Please design the floor and two sides of a stationery drawer; separate end walls close it. One part must serve both the top and the middle drawer of the cabinet.

Lengths run back from the outer face of the drawer's front, heights from the underside of the floor. The body runs from 18 to 478 mm. It is 330 mm wide outside, with 13.1 mm to the uprights on each side. Above 78 mm there is lock gear. In the middle drawer's left gap, an interlock lever rides on the plastic strip; from 60.5 mm up it comes within 2.6 mm of the side, its play included.

Riveted to it with 4 mm rivets:
- slides 35 mm high on both sides, at 57, 247 and 437 mm, height 36
- a catch on the right, at 134.9 and 147.9 mm, height 9.5
- a plastic strip 12 mm high on the left, at 60, 255 and 450 mm, height 10.5 in the top drawer and 61.5 in the middle one

It carries 7.5 kg, and hands reach in daily. 6,000 a year.

A U of 0.8 mm DC01 does this job: laser cut with all its holes, hemmed, then folded twice at a 1 mm inside radius. Both ends stay open for the end walls.

The sides are 74 mm high, under the lock gear. Their top edges are what hands touch, so each is turned over in a 6 mm hem, which also stiffens it. The hem faces outward and keeps the inside smooth. It stands 1.8 mm proud in a 13.1 mm gap and passes the interlock lever with 0.8 mm to spare. Its lower edge at 68 mm leaves 0.5 mm above the middle drawer's strip.

The left side carries both rows of strip holes, at heights 10.5 and 61.5 mm. Three holes stay unused in each drawer, but one blank then fits both places. All rivet holes are cut at 4.3 mm, because the powder coat narrows them.

The part in CadQuery (millimetres):

```python
"""Shallow body."""

from math import cos, radians
import cadquery as cq

THIN = 0.8
HEAVY = 2.5
THIN_R = 1
HEM_R, HEM = 0.5, 6
FRONT_T = 18
BOX_W, BOX_L, FILE_BOX_H = 330, 460, 248  # outside width and length; the last is the height of the cabinet's file drawer, not used here
SHALLOW_BOX_H = 74
BOX_H = [SHALLOW_BOX_H, SHALLOW_BOX_H, FILE_BOX_H]
SLIDE_H = 35
SLIDE_DX = [35, 225, 415]
SLIDE_Y = 22
SLIDE_UP = [36, 36, 175]  # above the drawer's floor
RIVET_HOLE = 4.3
BUMPER_H = 3
FRAME_Y = FRONT_T + BUMPER_H  # front face of sill and uprights
FRAME_W = 48
LUG_Y = FRAME_Y + FRAME_W + 3
CATCH_H = 14
CATCH_FREE = 50
CATCH_ANGLE = 9
CATCH_GAP = 2
CATCH_UP = [up - SLIDE_H / 2 - 2 - CATCH_H / 2 for up in SLIDE_UP]
CATCH_Y = LUG_Y + HEAVY + CATCH_GAP + CATCH_FREE * cos(radians(CATCH_ANGLE))  # of the bend
CATCH_RIVETS = [9, 22]  # behind the bend
CAM_H = 12
CAM_RIVET_Y = [60, 255, 450]
CAM_UP = [SLIDE_UP[0] + s * (SLIDE_H / 2 + 2 + CAM_H / 2) for s in (-1, 1)]  # below the top drawer's slide, above the middle one's

drawer = 0

x, h = BOX_W / 2, BOX_H[drawer]  # outer face of the side, top of the hem
bend = THIN_R + THIN  # outer radius of the floor's bends
hem_z = h - HEM_R - THIN  # where the hem starts to turn
hem_x = x + 2 * HEM_R  # inner face of the hem's leg

# right half of the folded sheet, from the middle of the floor to the hem and back
body = (
    cq.Workplane("XZ", origin=(0, FRONT_T, 0))
    .moveTo(0, 0)
    .lineTo(x - bend, 0)
    .tangentArcPoint((x, bend), relative=False)
    .lineTo(x, hem_z)
    .tangentArcPoint((hem_x, hem_z), relative=False)
    .lineTo(hem_x, h - HEM)
    .lineTo(hem_x + THIN, h - HEM)
    .lineTo(hem_x + THIN, hem_z)
    .tangentArcPoint((x - THIN, hem_z), relative=False)
    .lineTo(x - THIN, bend)
    .tangentArcPoint((x - bend, THIN), relative=False)
    .lineTo(0, THIN)
    .close()
    .extrude(-BOX_L)
    .mirror("YZ", union=True)
)

# slide rivets, through both sides
slide_holes = (
    cq.Workplane("YZ")
    .pushPoints([(SLIDE_Y + y, SLIDE_UP[drawer]) for y in SLIDE_DX])
    .circle(RIVET_HOLE / 2)
    .extrude(BOX_W, both=True)
)

# catch rivets, right side only
catch_holes = (
    cq.Workplane("YZ")
    .pushPoints([(CATCH_Y + y, CATCH_UP[drawer]) for y in CATCH_RIVETS])
    .circle(RIVET_HOLE / 2)
    .extrude(BOX_W)
)

# cam rivets, left side only
cam_holes = (
    cq.Workplane("YZ")
    .pushPoints([(y, z) for y in CAM_RIVET_Y for z in CAM_UP])
    .circle(RIVET_HOLE / 2)
    .extrude(-BOX_W)
)

result = body.cut(slide_holes).cut(catch_holes).cut(cam_holes)
```
